Two posts, one on each side of a block, carry the shoulder of a harvester's saw arm. One design should serve both sides.

Measure from the shoulder axis, x forward and y up. The arm turns on a fixed 10 mm pin that passes through both posts. The block's underside is at y = -70 and it is 10 mm high. Its side faces have M5 threads at x = -23 and 9.8, and 4 mm dowel holes at x = 0 and -15, all at y = -65. Plates close the block's ends at x = -38 and 23, and the posts must stay between them.

The post is also the arm's upper end stop. With the arm 100° above level, a 5 mm pin on it arrives at x = -13.5, y = -19.8, and must be met there from the front.

At the drive's 19 N m peak, each post takes 290 N fore and aft at the shoulder, or 480 N from the stop pin. The drive's worm then also pushes the arm sideways along the shoulder pin with 180 N, either way. Outdoors; 20 a year.

The largest loads lie in the plane of the post, and the sideways push is small enough for a flat plate. I laser-cut it from 6 mm aluminium 6061-T6, then drill and ream the holes; those for the dowels are reamed through both posts and the block together. Being flat, it serves either side.

The neck is 22 mm wide. That puts its rear edge at x = -11, exactly where the 5 mm stop pin arrives, and leaves 6 mm of metal round the shoulder pin.

The worst bending in the plane comes from 290 N at the shoulder. At the foot of the neck, 50 mm lower, that is 14.5 N m over 484 mm³, or 30 MPa. If one post took all of the 180 N sideways, that would add 9 N m over 132 mm³, or 68 MPa. Together they make 98 MPa; the alloy yields at about 275 MPa.

Below the neck, 8 mm hollows spread the plate into a foot from x = -30 to 17. It takes in both screws and both dowels and stays clear of the end plates. The dowels carry the shear and keep the shoulder where it was set; the screws have clearance holes.

The part in build123d (millimetres):

```python
"""Yoke post. Flat; the shoulder axis is z."""

from math import acos, atan2, cos, hypot, sin
from build123d import *

CLEAR = {3: 3.4, 4: 4.5, 5: 5.5, 6: 6.6}  # ISO 273 medium
BUSH_ID = 10
CROSS_PIN = 4
SHOULDER_Z = 147
YOKE_Z = 77
YOKE_H = 10
YOKE_SCREW_X = (-23, 9.8)
POST_T = 6
POST_W = 22
YOKE_DOWEL_X = (0, -15)


def outline(corners, plane=Plane.XY):
    """A face bounded by a band drawn anticlockwise round circles (x, y, r): r = 0 is a sharp corner, r < 0 a hollow one."""
    runs = []
    for (x0, y0, r0), (x1, y1, r1) in zip(corners, corners[1:] + corners[:1]):
        out = atan2(y1 - y0, x1 - x0) - acos((r0 - r1) / hypot(x1 - x0, y1 - y0))
        runs.append((Vector(x0 + r0 * cos(out), y0 + r0 * sin(out)), Vector(x1 + r1 * cos(out), y1 + r1 * sin(out))))
    edges = []
    for (a, b), (c, _) in zip(runs, runs[1:] + runs[:1]):
        edges.append(Edge.make_line(a, b))
        if (c - b).length > 1e-6:
            edges.append(Edge.make_tangent_arc(b, b - a, c))
    return plane * Face(Wire(edges))


def hole(d, depth, at, along=(0, 0, -1), point=False):
    """Drills the piece that is being built; a blind hole ends in the drill's point."""
    plane = Plane(at, z_dir=along)
    add(Solid.make_cylinder(d / 2, depth, plane), mode=Mode.SUBTRACT)
    if point:
        add(Solid.make_cone(d / 2, 0, 0.3 * d, plane.offset(depth)), mode=Mode.SUBTRACT)


foot = YOKE_Z - SHOULDER_Z
with BuildPart() as p:
    extrude(outline([(0, 0, POST_W / 2), (-POST_W / 2 - 8, foot + 20, -8), (-27, foot + 8, 3), (-28, foot + 2, 2), (15, foot + 2, 2),
                     (14, foot + 8, 3), (POST_W / 2 + 8, foot + 20, -8)]), POST_T / 2, both=True)
    hole(BUSH_ID, POST_T, (0, 0, POST_T / 2))
    for x, d in [(x, CROSS_PIN) for x in YOKE_DOWEL_X] + [(x, CLEAR[5]) for x in YOKE_SCREW_X]:
        hole(d, POST_T, (x, foot + YOKE_H / 2, POST_T / 2))

result = p.part
```
